- One of two supports for the top pulley of a belt lift. It guides one end of the pulley's spindle and takes the screw that tensions the belt.
- Datum: the belt's middle plane, and the top of the steel head plate on which the part is welded.
- Inner face: 26.2 mm from the belt's middle, against the bearing spacer.
- Spindle: 15 mm diameter, axis 69 mm up at mid-setting, with at least 18 mm of vertical adjustment. An M8 thread crosses it 50 mm from the belt's middle.
- Pulley: 144 mm over its flanges.
- A rib 40 mm high lies against the outer face, along the plate.
- Room under the cap: 159 mm up, 78 mm out.
- Load: 1.7 kN downward on each part at a hard stop.
- 400 a year.

The spindle must slide up and down, and a screw has to pull it up. So the part is an upright wall with a slot, and a flange on top from which the tension screw hangs. The flange turns outward, because the pulley's rim comes higher than the flange at mid-setting.

The slot is 15.3 mm wide and 35 mm long, which gives the spindle 20 mm of travel. The screw's 9 mm hole is 23.8 mm from the inner face, straight above the spindle's thread. There the nut below just clears the 8 mm bend.

The load hangs beside the wall and bends it: 1,700 N x 20.8 mm = 35 Nm. Across the slot the wall keeps 54.7 mm of width at 6 mm thick, so it sees 108 MPa, comfortable for S235, which also welds to the head plate. The part is laser cut, folded once, and drilled for the screw afterwards.

The part in build123d (millimetres):

```python
"""Idler cheek. Guides one end of the idler spindle in a slot; the tension screw hangs in its flange.

y runs outward from the inner face, which stands 26.2 mm from the belt's middle; z runs up from the top of the head plate.
"""

from build123d import *

WHEEL_WIDTH = 40
BEARING_BORE = 15
SPACER_LENGTH = 5.8
SPACER_PLAY = 0.4
MAST_TOP = 2870
PLATE_T = 6
PLATE_BEND = 8
HEAD_TOP = MAST_TOP + PLATE_T
IDLER_Z = 2945
CHEEK_HALF, CHEEK_HEIGHT, CHEEK_REACH, CHEEK_SLOT, TENSION_Y = 35, 139, 36, 20, 50
CHEEK_Y = WHEEL_WIDTH / 2 + SPACER_LENGTH + SPACER_PLAY
CLEARANCE = {3: 3.4, 4: 4.5, 5: 5.5, 6: 6.6, 8: 9, 10: 11, 12: 13.5}
Z = Vector(0, 0, 1)
CUT = Mode.SUBTRACT
STANDING = (Align.CENTER, Align.CENTER, Align.MIN)


def both(half):
    return (-half, half)


def facing(at, way):
    """A place whose z points along way."""
    return Location(Plane(origin=at, z_dir=way))


def rounds(points, way, d, length, mode=Mode.ADD):
    """Cylinders that start at the points and run along way."""
    with Locations(*[facing(p, way) for p in points]):
        Cylinder(d / 2, length, align=STANDING, mode=mode)


def holes(points, way, d, depth):
    rounds(points, way, d, depth, CUT)


def run(section, plane, span, mode=Mode.ADD):
    """Extrudes a sketch between two distances from a plane."""
    extrude(plane.offset(min(span)) * section, amount=abs(span[1] - span[0]), dir=plane.z_dir, mode=mode)


def outline(points, radii=None):
    """A polygon; radii rounds the corners that it lists by their index."""
    with BuildSketch() as sketch:
        Polygon(*points, align=None)
        for index, radius in (radii or {}).items():
            fillet(sketch.vertices().sort_by_distance((*points[index], 0))[0], radius)
    return sketch.sketch


def slots(centres, length, width, angle=0):
    with BuildSketch() as sketch:
        with Locations(*centres):
            SlotOverall(length, width, rotation=angle)
    return sketch.sketch


def folded(points, t, radius=None):
    """The section of a bent sheet: the points follow one face, the metal lies to their left, radius is the inside one."""
    radius = radius or t
    line = [Vector(*p) for p in points]
    ways = [(b - a).normalized() for a, b in zip(line, line[1:])]
    lefts = [Z.cross(w) for w in ways]
    other = [p + (a + b) * (t / (1 + a.dot(b))) for p, a, b in zip(line, lefts[:1] + lefts, lefts + lefts[-1:])]
    radii = {}
    for i in range(1, len(line) - 1):
        turns_left = ways[i - 1].cross(ways[i]).Z > 0
        radii[i] = radius + t * turns_left
        radii[2 * len(line) - 1 - i] = radius + t * (not turns_left)
    return outline([(p.X, p.Y) for p in line + other[::-1]], radii)


with BuildPart() as cheek:
    run(folded([(CHEEK_REACH, CHEEK_HEIGHT), (0, CHEEK_HEIGHT), (0, 0)], PLATE_T, PLATE_BEND), Plane.YZ, both(CHEEK_HALF))
    run(slots([(0, IDLER_Z - HEAD_TOP)], CHEEK_SLOT + BEARING_BORE, BEARING_BORE + 0.3, 90), Plane.XZ, (0, -PLATE_T), CUT)
    holes([(0, TENSION_Y - CHEEK_Y, CHEEK_HEIGHT)], -Z, CLEARANCE[8], PLATE_T)

result = cheek.part
```
